A drum motor's shell turns on two end housings, one at each end. Design one housing that serves both. Depths run inward from the drum's end face.

- Shell: 77 mm bore, pressed on, its end at 5 mm depth. An O-ring of 74 × 1.5 mm must seal this joint.
- Bearing 6203 (40 mm outside, 12 mm wide), inner side at 26 mm.
- Oil seal 35 × 7 mm, outward of the bearing.
- Outer rubber seal: 50.6 mm across when free, seated at 6 mm depth.
- Sheet cover glued over the front: 0.61 mm thick, 78.78 mm inside.
- At the gear end a plastic ring, 64.6 to 70.1 mm across, reaches out to 13.75 mm depth. Six slots, 8.5 mm deep, must be driven. They are 2.8 mm wide at their floors and 3.1 mm wide 3 mm from the ring's end, and flare from there to the mouth.
- An M6 oil plug with a 10.5 mm head must lie under the cover.
- 1,150 N on the bearing; 9.4 N·m in a jam.
- Hot oil inside. 20,000 a year.

The volume and the many features on one body suit die-cast A380, with the seats turned afterwards. A disc joins an outer skirt to a bearing hub, with walls of roughly 2.5 to 4 mm.

The skirt is 77.08 mm for a press in the shell. Its 74.5 mm groove squeezes the O-ring by 0.25 mm, or 17%. The bearing seat is 39.97 mm, so the turning outer ring stays tight as the aluminium warms.

Six radial ribs, 2.4 mm thick at their tops, stiffen the disc and also drive the plastic ring. They end at 22 mm depth, 0.25 mm short of the slots' floors. A jam puts 9.4 / 0.0337 / 6 = 46 N on each.

The plug sits between two ribs, in a boss spot-faced to 5.2 mm depth, so its head stays under the cover. The ribs do no harm at the cable end, so one die serves both ends.

The part in CadQuery (millimetres):

```python
"""End housing. Disc, skirt and hub, with ribs that take the output ring's slots; z = 0 is the drum's face."""

import math

import cadquery as cq

RIM = 5
SHELL_SEAT = 77
SHELL_FIT = 0.08
JACKET_T = 0.61
HOUSING_L, HOUSING_DISC, RECESS_L, RECESS_D, HOUSING_RIM_D = 26, 4.5, 6, 50, 78.6  # depths from the drum's face
RIBS, RIB_T, RIB_TOP = 6, 2.4, 22
GROOVE_D = 74.5
GROOVE_W = 2
GROOVE_Z = 7.5
PLUG_R = 31.5
PLUG_ANGLE = 30
PLUG_BOSS = 12
PLUG_SEAT_D = 11
PLUG_SEAT = 5.2
MAIN_BEARING, OIL_SEAL = (17, 40, 12), (17, 35, 7)  # ISO 15 6203 and DIN 3760: bore, outside, width
MAIN_FIT = 0.03  # P7, with C3 play: the outer rings turn under the belt's load, and stay tight in the warm housing


def section(*points):
    """Half section to revolve about z, from (radius, z) corners; a third number is the corner's radius."""
    outline = cq.Wire.makePolygon([cq.Vector(p[0], p[1], 0) for p in points], close=True)
    half = cq.Sketch().face(outline)
    for r, z, corner in (p for p in points if len(p) == 3):
        half = half.vertices(cq.selectors.NearestToPointSelector((r, z, 0))).fillet(corner).reset()
    return half


RIM_R, SKIRT_R, HUB_R, SEAL_R = HOUSING_RIM_D / 2, (SHELL_SEAT + SHELL_FIT) / 2, (MAIN_BEARING[1] - MAIN_FIT) / 2, OIL_SEAL[1] / 2
BEARING_STEP = HOUSING_L - MAIN_BEARING[2]
HOUSING_RIM = [(RIM_R - 1.2, JACKET_T), (RIM_R, JACKET_T + 1.2), (RIM_R, RIM)]
HOUSING_SKIRT = [(SKIRT_R, RIM), (SKIRT_R, HOUSING_L - 2), (SKIRT_R - 0.5, HOUSING_L)]
HOUSING_BORE = [(HUB_R + 0.5, HOUSING_L), (HUB_R, HOUSING_L - 0.5), (HUB_R, BEARING_STEP), (SEAL_R, BEARING_STEP), (SEAL_R, RECESS_L + 1)]
HOUSING_RECESS = [(SEAL_R + 0.4, RECESS_L), (RECESS_D / 2, RECESS_L), (RECESS_D / 2, JACKET_T)]
PLUG = (PLUG_R * math.cos(math.radians(PLUG_ANGLE)), PLUG_R * math.sin(math.radians(PLUG_ANGLE)))
machined = True

skirt, hub = SKIRT_R, HUB_R
profile = section(*HOUSING_RIM, *HOUSING_SKIRT, (skirt - 2.6, HOUSING_L), (skirt - 3.3, HOUSING_DISC, 1.5), (hub + 9.5, HOUSING_DISC, 2),
                  (hub + 3.9, RECESS_L + 5, 2), (hub + 3.3, HOUSING_L), *HOUSING_BORE, *HOUSING_RECESS)
housing = cq.Workplane("XZ").placeSketch(profile).revolve(360, (0, 0, 0), (0, 1, 0))

# each rib runs from inside the hub's wall to inside the skirt's
rib = (
    cq.Workplane("YZ")
    .workplane(offset=hub + 2)
    .polyline([(-RIB_T / 2 - 0.6, HOUSING_DISC - 1), (RIB_T / 2 + 0.6, HOUSING_DISC - 1), (RIB_T / 2, RIB_TOP), (-RIB_T / 2, RIB_TOP)])
    .close()
    .extrude(skirt - hub - 3.5)
)
for i in range(RIBS):
    housing = housing.union(rib.rotate((0, 0, 0), (0, 0, 1), i * 360 / RIBS))

boss = cq.Solid.makeCone(6.9, 6.4, PLUG_BOSS - HOUSING_DISC + 1, pnt=cq.Vector(*PLUG, HOUSING_DISC - 1))
housing = housing.union(cq.Workplane(obj=boss))
housing = housing.cut(cq.Workplane("XY").circle(RECESS_D / 2).extrude(RECESS_L))

if machined:
    housing = housing.cut(cq.Workplane("XY").center(*PLUG).circle(3).extrude(PLUG_BOSS + 1))
    housing = housing.cut(cq.Workplane("XY").center(*PLUG).circle(PLUG_SEAT_D / 2).extrude(PLUG_SEAT))
    groove = cq.Workplane("XY").workplane(offset=GROOVE_Z).circle(RIM_R).circle(GROOVE_D / 2).extrude(GROOVE_W)
    housing = housing.cut(groove)

result = housing
```
